In a pasta cooker's tank, something must carry the baskets above the heating element and keep scraps out of the drain. Datum: the centre of the tank's floor.

1. The floor is flat over 243 x 443 mm (width x depth) and curves upward beyond.
2. Element, bulbs and their fittings rise to 34 mm. They lie within 75 mm to either side, from 163 mm in front to 213 mm behind.
3. The drain's 20 mm mouth is 90 mm to the left and 200 mm in front. The pipe after it has a 10.5 mm bore, which no scrap may block.
4. One basket of 280 x 145 mm stands 150 mm behind the datum. Two of 128 x 128 mm stand 154 mm in front, 70 mm to either side. Together they weigh 85 N full.
5. Boiling water must circulate freely, and the baskets should stand low.
6. It comes out through the 300 x 500 mm mouth for daily rinsing.
7. 2,000 a year.

One folded piece can be both table and strainer: a slotted top with skirts that stand on the floor all round element and drain. I laser cut it from 0.91 mm 304, fold four skirts, weld them together at the corners and pickle the welds. It is rinsed daily, so I accept 304 in salt water.

At 236 x 434 mm its sides stay over 3 mm clear of the floor's curve, and it still covers the drain. The floor's flat has round corners of about 14 mm radius; the grid's own, rounded to 0.9 mm, stay 0.7 mm inside them. The height of 48 mm leaves 13 mm over the bulbs. The large basket is wider than the grid, so it bears directly on both side skirts, and each small one stands over a front corner.

The top has 867 slots of 9 x 4 mm, about 28 % open, for the boiling water. Notches 4 mm wide and 9 mm high in all four skirts let water in along the floor. They give it only 4250 mm2, so a row of as many upright slots, 9 x 4 mm, goes above them and brings the way in to about 8300 mm2.

The pipe's 10.5 mm bore sets the 9 mm. Longer openings of the same width would hold back thick scraps but not flat ones: a 36 mm slot passes one up to 36 mm wide, and a 25 mm notch one of about 25 mm. What passes here is under 4 mm thick and at most 9 mm wide, so it fits the bore. The skirts meet at the corners and are welded there, because a gap of even 1.4 mm would pass a thin scrap of about 46 mm. Only a hole under 2 mm is left where the bends end at each corner.

The part in FreeCAD (millimetres):

```python
"""Grid. Stands on the floor all round, over element and outlet, and so strains what goes to the drain.

z = 0 is the top's upper face, 48 mm above the tank's floor.
"""

import math

import FreeCAD as App
import Part
from FreeCAD import Vector

THICK = 0.91
BEND_R = 1  # inside radius on the brake
GRID, GRID_H = (236, 434), 48
GRID_SLOT, GRID_PITCH, GRID_SLOTS = (9, 4), (12, 8), (17, 51)  # shorter than the drain pipe's 10.5 mm bore
NOTCH_H, NOTCH_PITCH, NOTCHES = 9, 10, (21, 41)  # no higher than the slots are long
UPRIGHT_Z = 17.5  # from the floor to the middle of the upright slots, over the notches

edge = BEND_R + THICK

X, Y, Z = Vector(1, 0, 0), Vector(0, 1, 0), Vector(0, 0, 1)


def folded(across, along):
    """Sheet with two sides folded down, across wide, short of the other two bends along its length."""
    x = across / 2
    bend_x = x - edge  # bend axes, at z = -edge
    outer = edge * math.sqrt(0.5)
    inner = BEND_R * math.sqrt(0.5)
    half = along / 2 - edge

    def at(px, pz):
        return Vector(px, -half, pz)

    outline = [
        Part.LineSegment(at(-x, -GRID_H), at(-x, -edge)),
        Part.Arc(at(-x, -edge), at(-bend_x - outer, outer - edge), at(-bend_x, 0)),
        Part.LineSegment(at(-bend_x, 0), at(bend_x, 0)),
        Part.Arc(at(bend_x, 0), at(bend_x + outer, outer - edge), at(x, -edge)),
        Part.LineSegment(at(x, -edge), at(x, -GRID_H)),
        Part.LineSegment(at(x, -GRID_H), at(x - THICK, -GRID_H)),
        Part.LineSegment(at(x - THICK, -GRID_H), at(x - THICK, -edge)),
        Part.Arc(at(x - THICK, -edge), at(bend_x + inner, inner - edge), at(bend_x, -THICK)),
        Part.LineSegment(at(bend_x, -THICK), at(-bend_x, -THICK)),
        Part.Arc(at(-bend_x, -THICK), at(-bend_x - inner, inner - edge), at(-x + THICK, -edge)),
        Part.LineSegment(at(-x + THICK, -edge), at(-x + THICK, -GRID_H)),
        Part.LineSegment(at(-x + THICK, -GRID_H), at(-x, -GRID_H)),
    ]
    wire = Part.Wire([curve.toShape() for curve in outline])
    return Part.Face(wire).extrude(Vector(0, 2 * half, 0))


def slot(centre, along, across, length, depth):
    """Cutter for a slot, length over its round ends, reaching depth to either side of centre."""
    normal = along.cross(across)
    c = centre - normal * depth
    r = GRID_SLOT[1] / 2
    a = along * (length / 2 - r)
    b = across * r
    tip = along * (length / 2)
    outline = [
        Part.LineSegment(c - a - b, c + a - b),
        Part.Arc(c + a - b, c + tip, c + a + b),
        Part.LineSegment(c + a + b, c - a + b),
        Part.Arc(c - a + b, c - tip, c - a - b),
    ]
    wire = Part.Wire([curve.toShape() for curve in outline])
    return Part.Face(wire).extrude(normal * (2 * depth))


def spread(count, pitch):
    """Positions of count slots, centred on 0."""
    return [(i - (count - 1) / 2) * pitch for i in range(count)]


# Below their bends the skirts run on until they meet, and a weld closes and rounds each corner
skirts = Part.makeBox(GRID[0], GRID[1], GRID_H - edge, Vector(-GRID[0] / 2, -GRID[1] / 2, -GRID_H))
corners = [e for e in skirts.Edges if abs(e.tangentAt(e.FirstParameter).z) > 0.9]
skirts = skirts.makeFillet(THICK, corners)
skirts = skirts.cut(
    Part.makeBox(
        GRID[0] - 2 * THICK,
        GRID[1] - 2 * THICK,
        2 * GRID_H,
        Vector(THICK - GRID[0] / 2, THICK - GRID[1] / 2, -1.5 * GRID_H),
    )
)

ends = folded(*GRID[::-1]).rotated(Vector(0, 0, 0), Z, 90)
grid = folded(*GRID).multiFuse([ends, skirts]).removeSplitter()

for across, notches in zip((X, Y), NOTCHES):
    for z, length in ((0, 2 * NOTCH_H), (UPRIGHT_Z, GRID_SLOT[0])):  # notches, then upright slots
        grid = grid.cut(
            [
                slot(across * p + Z * (z - GRID_H), Z, across, length, GRID[1])
                for p in spread(notches, NOTCH_PITCH)
            ]
        )

grid = grid.cut(
    [
        slot(Vector(x, y, 0), X, Y, GRID_SLOT[0], 2 * THICK)
        for x in spread(GRID_SLOTS[0], GRID_PITCH[0])
        for y in spread(GRID_SLOTS[1], GRID_PITCH[1])
    ]
)

result = grid
Part.show(result)
```
